- Head that pulls prewound coils through a stator and presses the wire into its 36 slots. It wears; 40 a year, plus spares.
- Datum: the tool axis.
- Ram: 30 mm rod behind it, with a 1 mm chamfer and an M10 thread in its end. The head must come off from the front with hand tools.
- It slides 275 mm between 36 hardened steel blades, one every 10°, which run dry. The gaps between them are 2.4 mm wide with parallel sides. The blades' rounded backs come in to radius 45.9.
- Stator: bore 110 mm, slot mouths 3.2 mm wide and in line with the gaps. The wire has to be pushed outward through them.
- Insulating wedges travel in the same slots from radius 57 outward, and must not be touched.
- Load: 10 kN from the wire, backward along the axis.
- The wire's enamel must not be scratched. Dry hall.

Enamelled wire drags over this head at up to 10 kN while its flanks slide dry on hardened blades. CuSn12 bronze runs on hard steel without seizing, and it polishes well. It is turned; flutes and fins are then milled in one set-up.

The 36 fins are 2.2 mm wide, 0.1 mm clear of the blades on each side. They reach radius 56.5. That is 1.5 mm into the slot mouths, so the wire is pushed through them, and 0.5 mm short of the wedges.

Dome and fins form one cone over the front 22 mm, which leads the wire outward. The edges under the wire are rounded: 10 mm at the crown, 5 mm at the rim, 1 mm along the fins.

A socket 15 mm deep centres the head on the ram. The thrust bears on the ram's end: 10,000 N / 518 mm² = 19 MPa. One M10 screw, sunk into the front, holds it.

CAD program (CadQuery, mm):

```python
"""Stripper. Dome and fins are one cone, which leads the wire outward into the slots."""

from math import cos, hypot, radians, sin
import cadquery as cq


def polar(r, angle):
    return r * cos(radians(angle)), r * sin(radians(angle))


CLEAR = {3: 3.4, 4: 4.5, 5: 5.5, 6: 6.6, 8: 9, 10: 11, 12: 13.5, 16: 17.5}
COUNTERBORE = {4: 8, 5: 9.5, 6: 11, 8: 14, 10: 17.5, 12: 20, 16: 26}
SINK = {d: d + 0.5 for d in COUNTERBORE}
SLOTS = 36
SLOT_ANGLE = 360 / SLOTS
TEETH = [(k + 0.5) * SLOT_ANGLE for k in range(SLOTS)]
GUIDE_R = 64
BLADE_GAP = 2.4
BLADE_NOSE_R = 49
STRIPPER_L = 38
STRIPPER_NOSE = 22
STRIPPER_R = 56.5
RAM_SOCKET = 15
STRIPPER_CROWN, CROWN_ROUND, RIM_ROUND, FIN_ROUND = 25, 10, 5, 1  # all that touches the wire is rounded
RAM_D = 30


def beside_slot(r, offset):
    """The point r along the next slot's centre line, and offset from it toward the tooth."""
    x, y = polar(r, SLOT_ANGLE / 2)
    u, v = polar(offset, SLOT_ANGLE / 2 - 90)
    return x + u, y + v


def blade_nose(gap):
    """Where a blade's round back meets its flank, and its least radius."""
    along, across = polar(BLADE_NOSE_R, SLOT_ANGLE / 2)
    return beside_slot(along, gap / 2), BLADE_NOSE_R - across + gap / 2


def flutes(play, height):
    """A flute for each blade."""
    gap = BLADE_GAP - 2 * play
    (x0, y0), inner = blade_nose(gap)
    x1, y1 = beside_slot(GUIDE_R, gap / 2)
    flute = (
        cq.Workplane("XY")
        .moveTo(x0, -y0)
        .threePointArc((inner, 0), (x0, y0))
        .lineTo(x1, y1)
        .lineTo(x1, -y1)
        .close()
        .extrude(height)
        .val()
    )
    return (
        cq.Workplane("XY")
        .polarArray(0, TEETH[0], 360, SLOTS)
        .eachpoint(lambda loc: flute.moved(loc))
    )


def is_fin_edge(edge):
    """The fins' upright outer corners, and the curves where the flutes run out through the rim and the cone."""
    if edge.geomType() == "LINE":
        centre = edge.Center()
        return hypot(centre.x, centre.y) > STRIPPER_R - 1
    return edge.geomType() != "CIRCLE"


end = STRIPPER_L + STRIPPER_NOSE
rim, crown = (STRIPPER_R, STRIPPER_L), (STRIPPER_CROWN, end)
half = (
    cq.Sketch()
    .polygon([(0, 0), (STRIPPER_R, 0), rim, crown, (0, end), (0, 0)])
    .vertices(cq.selectors.NearestToPointSelector((*rim, 0)))
    .fillet(RIM_ROUND)
    .reset()
    .vertices(cq.selectors.NearestToPointSelector((*crown, 0)))
    .fillet(CROWN_ROUND)
    .reset()
)

stripper = (
    cq.Workplane("XZ")
    .placeSketch(half)
    .revolve(360, (0, 0, 0), (0, 1, 0))
    .rotate((0, 0, 0), (0, 0, 1), TEETH[0])
    .cut(flutes(0.1, end))
)
stripper = stripper.edges().filter(is_fin_edge).fillet(FIN_ROUND)
stripper = stripper.faces("<Z").workplane(origin=(0, 0, 0)).hole(RAM_D, RAM_SOCKET)
stripper = (
    stripper.faces(">Z")
    .workplane(origin=(0, 0, 0))
    .cboreHole(CLEAR[10], COUNTERBORE[10], SINK[10])
)

result = stripper
```
